A gripper finger carries the user's jaw and slides 4 mm on two rows of crossed rollers, each row six 2 mm rollers that shift 2 mm along it. From the pins' axis and the holder's floor, the rollers' lines lie 4.1 mm to either side and 4.2 mm up; the jaw seat is 8 mm wide at 9.1 mm up, with a 3.01 mm locating pin held over 3.7 mm and an M3 screw, 6 mm deep, 6 mm outboard; a 3.01 mm drive pin enters from below over 3.2 mm, and a plate on each end, held by two M1.6 screws that enter 2.5 mm, 2.4 mm to either side and 1.8 mm up, retains the rollers. The jaw pulls with 17 N up to 50 mm above the seat, a jam puts 84 N on the drive pin 5.45 mm below the finger, the inner end may come within 4.1 mm of the gripper's axis when the pins stand at 9.5, and 4,500 are needed a year.

The roller grooves decide the material: stainless 420, milled and drilled soft, hardened to 54 HRC, then ground on top, sides, pin seats and grooves.

Six rollers and their 2 mm shift need 14 mm, so the finger is 14.5 mm long. It reaches 5 mm inward, to 4.5 mm from the gripper's axis when closed, and 9.5 mm outward, where the jaw's screw needs metal. It clears the floor by 0.2 mm and is 8.9 mm high.

The two vees leave 5.2 mm between their roots. A through bore for the pins would thin the walls there to 1.1 mm, as the jaw's thread does, and the pressed pins would stretch them. The pins therefore have separate blind seats, which end above and below the roots and leave a 2 mm web. A 1.5 mm vent through it lets air out as the first pin is pressed in. The seats are 0.010 mm tight on the pins.

The part in CadQuery (millimetres):

```python
"""Finger. Its origin lies on the pins' axis, in the underside, 0.2 mm above the holder's floor; +X points outward."""

import math
import cadquery as cq

FINGER_TOP_Z = 43
HOLDER_Z = 30.5
ROLLER_Z = 38.1
PITCH = {1.6: 0.35, 2: 0.4, 2.5: 0.45, 3: 0.5}
TAP_DRILL = {1.6: 1.25, 2: 1.6, 2.5: 2.05, 3: 2.5}
TAP_LEAD = 1.5  # pitches that a tap goes past the screw's tip
DRILL_POINT = 140
PIN_D = 3
JAW_PIN_GRIP, FOLLOWER_GRIP, PIN_MOUTH, VENT_D = 3.7, 3.2, 3.3, 1.5  # the seats end short of the vees' roots
HOLDER_FLOOR = 3.4
GUIDE_GAP = 0.2
ROLLER_D = 2
ROOT_W, ROOT_R = 0.5, 1.5  # grinding relief in each vee, from the rollers' centre line
FINGER_W, FINGER_IN, FINGER_OUT, FINGER_EDGE = 8, 5, 9.5, 0.3
FINGER_GAP = 0.2  # above the holder's floor
JAW_M, JAW_X = 3, 6  # M3 x 0.5 for the jaw
JAW_DEPTH = 6  # for the user's screw
STOP_T = 0.5
STOP_M, STOP_SCREW_L, STOP_Y, STOP_Z = 1.6, 3, 2.4, 1.6
JAW_TAPPED = JAW_DEPTH + TAP_LEAD * PITCH[JAW_M]
STOP_TAPPED = STOP_SCREW_L - STOP_T + TAP_LEAD * PITCH[STOP_M]
GUIDE_Z = HOLDER_Z + HOLDER_FLOOR
FINGER_Z = GUIDE_Z + FINGER_GAP
FINGER_H = FINGER_TOP_Z - FINGER_Z
ROLLER_Y = (FINGER_W + GUIDE_GAP) / 2
VEE = ROLLER_D / math.sqrt(2)  # from the rollers' centre line to the apex of a vee


def point_h(d):
    """Height of a drill's point."""
    return d / 2 / math.tan(math.radians(DRILL_POINT / 2))


def drilled_depth(m, depth):
    """Depth of the tap drill's full diameter under a blind thread."""
    return depth + 1.8 * PITCH[m]


def mouth_d(m):
    """Diameter of the chamfer at the mouth of a thread."""
    return m + 0.6 * PITCH[m]


def turned(points):
    """Solid of revolution about Z from (radius, z) points."""
    return cq.Workplane("XZ").polyline(points).close().revolve(360, (0, 0), (0, 1))


def pin_seat(d, depth, mouth):
    """Cutter for a flat-bottomed seat with a 90 degree mouth, down from the origin."""
    return turned([(0, 0), (mouth / 2, 0), (d / 2, -(mouth - d) / 2), (d / 2, -depth), (0, -depth)])


def tapped_hole(m, depth):
    """Cutter for a blind thread at its major diameter, down from the origin."""
    mouth, drill, drilled = mouth_d(m), TAP_DRILL[m], drilled_depth(m, depth)
    return turned([
        (0, 0),
        (mouth / 2, 0),
        (m / 2, -(mouth - m) / 2),
        (m / 2, -depth),
        (drill / 2, -depth),
        (drill / 2, -drilled),
        (0, -drilled - point_h(drill)),
    ])


def vee_section(y, z, way):
    """Section of a roller groove about the rollers' centre line (y, z); it cuts toward way."""
    flank = VEE - ROOT_W / 2
    half = [(0, VEE), (flank, ROOT_W / 2), (ROOT_R, ROOT_W / 2)]
    points = [(y + way * a, z + b) for a, b in half] + [(y + way * a, z - b) for a, b in half[::-1]]
    return cq.Workplane("YZ").polyline(points).close()


finger = (
    cq.Workplane("XY")
    .box(FINGER_IN + FINGER_OUT, FINGER_W, FINGER_H, centered=(False, True, False))
    .translate((-FINGER_IN, 0, 0))
    .edges("|Z")
    .chamfer(FINGER_EDGE)
    .faces(">Z")
    .edges()
    .chamfer(FINGER_EDGE)
)
for side in (1, -1):
    groove = vee_section(side * ROLLER_Y, ROLLER_Z - FINGER_Z, -side).extrude(2 * FINGER_OUT, both=True)
    finger = finger.cut(groove)

# Seats for the jaw pin and the follower pin; the pins bottom on a vented web, which ties the vees' roots together
finger = finger.cut(pin_seat(PIN_D, JAW_PIN_GRIP, PIN_MOUTH).translate((0, 0, FINGER_H)))
finger = finger.cut(pin_seat(PIN_D, FOLLOWER_GRIP, PIN_MOUTH).rotate((0, 0, 0), (1, 0, 0), 180))
finger = finger.cut(cq.Workplane("XY").circle(VENT_D / 2).extrude(FINGER_H))
finger = finger.cut(tapped_hole(JAW_M, JAW_TAPPED).translate((JAW_X, 0, FINGER_H)))

# Threads for the roller stops
for x in (FINGER_OUT, -FINGER_IN):
    stop_hole = tapped_hole(STOP_M, STOP_TAPPED).rotate((0, 0, 0), (0, 1, 0), math.copysign(90, x))
    for y in (STOP_Y, -STOP_Y):
        finger = finger.cut(stop_hole.translate((x, y, STOP_Z)))

result = finger
```
